Right half of a toy robot's gearbox, 200,000 a year, split through the upright 2 mm main shaft. x runs out from the split, y back from that shaft, z up from the floor. The shaft ends at z 169; a fixed 2 mm pin stands at y 12.5, z 25-45. Gears 21 mm across fill z 29-42. A turntable hangs on a 7 mm pivot, z 23-29.2, by a 10 mm lip, and presses up with 3 N at z 23.5, radius 12.5. A 2 mm crank axle crosses at y 9, z 160.5; its 12 mm wheel meets a 9.6 mm worm, 13 mm long, on the shaft. Outside, a crank turns on the axle from x 9.5, and a fork of the torso steadies the worm's box at x 7.35. A hollow 8 mm shoulder spindle, x 5-15, lies at y 5, z 178; two leads enter from above. A post at (24, 7.5, 24.2) takes a 2.6 mm screw. The left half has screw bosses at (y, z) (-8.6, 51.6), (20, 51.6), (8.4, 100), (8.4, 143) and 2 mm pegs at (13.5, 51.6), (8.4, 136.5).

With the split through the main shaft, the shaft, gears, pin and turntable can all be laid into one half before the other closes. I mould it in acetal, since steel and nylon can run straight in its bores; no bushes are needed.

The lower chamber has 1.6 mm outer walls and cross walls that carry the half bores: 2.1 mm for the main shaft, 7.2 mm for the pivot. The pivot runs in two walls over 5.5 mm of height, and its lip rests on the upper one when the toy is lifted. The underside is the track for the pads; with its 0.8° of draft it rises 0.17 mm from the split to x 12.5, and the pads follow it.

A narrow tower, 8 mm from front to back, encloses the long shaft up to a box for worm and wheel. Above it a yoke holds the spindle in an 8.25 mm bore some 10 mm long, and is open at the top for the leads. A foot with two ribs reaches out to the post. Plain holes take the left half's screws and pegs.

The model, in CadQuery:

```python
"""Gearbox right. Here the main shaft stands at y = -5, and this half lies on the side of negative x."""

import math
import cadquery as cq

WALL = 1.6
DRAFT = 0.8
FINE_DRAFT = 0.6
NECK_DRAFT = 3  # where the mould's halves shut on each other
PLAY = 0.25  # on the diameter of moulded running fits
SHOULDER_Z = 178
CLEAR_D = 2.9
TOWER_SCREW, TOWER_EAR_Y = (7.5, 128.5), 7  # a screw in an ear of the left half; here it only sets the size of a lug
MODULE = 0.5
CLUSTER_TEETH = 10
MAIN_TEETH = 40
SHAFT_D = 2
RUN_D = 2.1
DRIVE_Y = -5
CLUSTER_Y = DRIVE_Y + MODULE * (CLUSTER_TEETH + MAIN_TEETH) / 2
PIVOT_D, PIVOT_PLAY = 7, 0.2
TRACK_R = 14
CASE_Z, CASE_SHELF, CASE_TOP, CASE_X = 23.5, 29, 47.2, 12.9
SHAFT_Z, SHAFT_LENGTH = 14, 154.8
CASE_SCREWS = [(-13.6, 51.6), (15, 51.6), (3.4, 100), (3.4, 143)]  # (y, z)
CASE_PEGS = [(8.5, 51.6), (3.4, 136.5)]
CASE_FOOT = (-24, DRIVE_Y + 7.5)
FOOT_Z, FOOT_TOP = CASE_Z + 0.7, CASE_Z + 2.5
WORM_MODULE = 1
WORM_D = 8
WORM_WHEEL_TEETH = 10
CRANK_REACH = 18
CRANK_Y = DRIVE_Y + (WORM_D + WORM_MODULE * WORM_WHEEL_TEETH) / 2
LEVER_LEAN = math.degrees(math.asin(CRANK_Y / CRANK_REACH))
CRANK_Z = SHOULDER_Z - CRANK_REACH * math.cos(math.radians(LEVER_LEAN))
CRANK_X = 9.5
HEAD_X = 7.2
SPINDLE_D = 8
SPINDLE_END = 5
SPINDLE_BOSS_X = 15.4
YOKE_R = SPINDLE_D / 2 + 1.8
YOKE_TOP = SHOULDER_Z + YOKE_R + 0.3


def pad(area, h0, h1, draft=DRAFT, true_at=None, radius=0):
    """A drafted block over (y0, y1, z0, z1) that narrows from x = -h0 to x = -h1, and has its size at true_at (h0, if left out)."""
    y0, y1, z0, z1 = area
    grow = 0 if true_at is None else (true_at - h0) * math.tan(math.radians(draft))
    profile = cq.Sketch().rect(z1 - z0 + 2 * grow, y1 - y0 + 2 * grow)
    if radius:
        profile = profile.vertices().fillet(radius + grow)
    return (
        cq.Workplane("ZY", origin=(-h0, (y0 + y1) / 2, (z0 + z1) / 2))
        .placeSketch(profile)
        .extrude(h1 - h0, taper=draft)
    )


def peg(y, z, d, h0, h1, draft=FINE_DRAFT):
    """A round pin or hole of diameter d at h1, drafted wider toward h0."""
    flare = (h1 - h0) * math.tan(math.radians(draft))
    return cq.Workplane("ZY", origin=(-h0, y, z)).circle(d / 2 + flare).extrude(h1 - h0, taper=draft)


front, back = DRIVE_Y - TRACK_R, CLUSTER_Y + 15.6
chamber = (front, back, CASE_Z, CASE_TOP)
tower = (DRIVE_Y - 4, DRIVE_Y + 4, CASE_TOP - 1, CRANK_Z - 7)
head = (DRIVE_Y - 7.2, CRANK_Y + 8.4, CRANK_Z - 8.3, CRANK_Z + 8.3)
head_room = (head[0] + WALL, head[1] - WALL, head[2] + WALL, head[3] - WALL)
floors = [(CASE_Z + WALL, CASE_SHELF - WALL), (CASE_SHELF, 42.2), (43.7, CASE_TOP - WALL)]
ear_x, ear_z = TOWER_SCREW
lugs = [
    (front + 2, 18.6, CASE_TOP - 1, 55.2),
    (DRIVE_Y, 7, 96.4, 103.6),
    (DRIVE_Y, TOWER_EAR_Y, ear_z - 6, 146.6),
]
yoke = (-YOKE_R - 0.3, YOKE_R + 0.3, CRANK_Z + 7, YOKE_TOP)
foot_x, foot_y = CASE_FOOT

case = (
    pad(chamber, 0, CASE_X, radius=2)
    .union(pad(tower, 0, 4))
    .union(pad(head, 0, HEAD_X, radius=2.5))
)
for lug in lugs:
    case = case.union(pad(lug, 0, WALL, 0, radius=2.5))
case = (
    case.union(peg(CRANK_Y, CRANK_Z, 5.4, HEAD_X - 1, CRANK_X - 0.2, 2))
    .union(pad((front, DRIVE_Y + TRACK_R, CASE_Z, CASE_Z + WALL + 0.3), 0, TRACK_R))  # track for the turntable's pads
    .union(pad(yoke, 0, HEAD_X))
    .union(peg(0, SHOULDER_Z, 2 * YOKE_R - 0.2, HEAD_X - 1, SPINDLE_BOSS_X))
    .union(pad((foot_y - 3.4, foot_y + 3.4, FOOT_Z, FOOT_TOP), CASE_X - 1, abs(foot_x) + 3.4, FINE_DRAFT, abs(foot_x)))
)
for y in (foot_y - 2.4, foot_y + 2.4):
    case = case.union(pad((y - 0.75, y + 0.75, FOOT_Z + 1, FOOT_Z + 6), CASE_X - 1, abs(foot_x) - 3.2, FINE_DRAFT))

for z0, z1 in floors:
    case = case.cut(pad((front + WALL, back - WALL, z0, z1), -1, CASE_X - WALL, FINE_DRAFT, 0))
case = case.cut(pad((DRIVE_Y - 2.2, DRIVE_Y + 2.2, CASE_TOP, CRANK_Z - 8.3), -1, 2.2, 0))
case = case.cut(pad(head_room, -1, HEAD_X - WALL, FINE_DRAFT, 0, radius=2.5 - WALL))

# this half's share of the room at the spindle's inner end, open at the top for the two leads
half = YOKE_R - WALL + 0.3
case = case.cut(pad((-half, half, CRANK_Z + 8.4, SHOULDER_Z + 12), -1, HEAD_X - WALL, NECK_DRAFT / 3, 0))

r = (SPINDLE_D + PLAY) / 2
spindle = (
    cq.Workplane("XZ", origin=(0, 0, SHOULDER_Z))
    .polyline([
        (-SPINDLE_END, 0),
        (-SPINDLE_END, r),
        (-(SPINDLE_BOSS_X - 0.6), r + 0.09),
        (-(SPINDLE_BOSS_X + 0.1), r + 0.7),
        (-(SPINDLE_BOSS_X + 0.1), 0),
    ])
    .close()
    .revolve(360, (0, 0, 0), (1, 0, 0))
)
case = case.cut(spindle)

half_bores = [
    (DRIVE_Y, PIVOT_D + PIVOT_PLAY, CASE_Z - 1, CASE_SHELF + 1),
    (DRIVE_Y, RUN_D, 41, CASE_TOP + 1),
    (DRIVE_Y, RUN_D, CRANK_Z - 10, SHAFT_Z + SHAFT_LENGTH + 0.6),
    (CLUSTER_Y, SHAFT_D + 0.04, CASE_SHELF - 2.5, 44.5),
]
for y, d, z0, z1 in half_bores:
    case = case.cut(cq.Workplane("XY", origin=(0, y, z0)).circle(d / 2).extrude(z1 - z0))

case = case.cut(peg(CRANK_Y, CRANK_Z, RUN_D, 0, 15, 0))
case = case.cut(
    cq.Workplane("XY", origin=(foot_x, foot_y, FOOT_Z - 1)).circle(CLEAR_D / 2).extrude(FOOT_TOP - FOOT_Z + 2)
)
for y, z in CASE_SCREWS:
    case = case.cut(peg(y, z, CLEAR_D, -1, 3, 0))
for y, z in CASE_PEGS:
    case = case.cut(peg(y, z, 2.08, -1, 3, 0))

result = case
```
